Two uprights behind a wheelchair's seat carry the backrest and the push bar. Design the lower section of one; it fits either side. Measure along its axis from the foot.

At the foot it stands between two plates, 25 mm apart, with M6 bolts through both at 16 and 64 mm. The backrest's clamps need a round outside of 25 mm. At 458 mm a separate curved top section stands on this piece. Its spigot, 20.8 mm in diameter, reaches 68 mm down inside and has a 5 mm cross hole 50 mm below the joint, parallel to the foot's bolts.

An attendant may push the bar with 500 N, shared by both uprights. Measured plumb, the bar is 479 mm above the upper bolt. Twenty pieces a year.

Outside diameter and spigot call for a 25 mm tube with a 21 mm bore, so this is 25 × 2 mm S355 tube, sawn to 458 mm. It needs no bend and no weld.

At the upper bolt the tube bends under 250 N × 479 mm = 120 N m. Over 770 mm³ that is 156 MPa, less than half the yield stress. The bolt holes run sideways while the push acts fore and aft, so they lie near the neutral axis and take little strength away.

The holes are 6.6 mm for the bolts at 16 and 64 mm. A 5 mm hole at 408 mm takes a spring pin through the spigot, which stops the top from turning and lifting. Three more 5 mm holes lie below it at 25 mm spacing. All are drilled in a jig, in one direction. Both ends are chamfered by 0.3 mm, and the tube is powder coated.

The part in CadQuery (millimetres):

```python
"""Cane."""

import cadquery as cq

CLEAR = {2.2: 2.6, 2.5: 3, 2.9: 3.4, 3: 3.4, 4: 4.5, 5: 5.5, 6: 6.6, 8: 9}
EDGE_BREAK = 0.3  # on the cut edges of plates and tubes that are too long to tumble

WALL = 2
TUBE_D = 25
CANE_BOLTS = (16, 64)
CANE_SEAM, CANE_ROW, CANE_PIN = (458, 460), [333 + 25 * i for i in range(4)], (5, 24)  # the bent top stands on a spigot, which is pinned in the highest hole of the row


def across(row, d):
    """Holes through both walls of a tube."""
    return cq.Workplane("YZ").pushPoints([(0, z) for z in row]).circle(d / 2).extrude(TUBE_D, both=True)


cane = (
    cq.Workplane("XY")
    .circle(TUBE_D / 2)
    .circle(TUBE_D / 2 - WALL)
    .extrude(CANE_SEAM[0])
    .edges("%CIRCLE")
    .chamfer(EDGE_BREAK)
    .cut(across(CANE_BOLTS, CLEAR[6]))
    .cut(across(CANE_ROW, CANE_PIN[0]))
)

result = cane
```
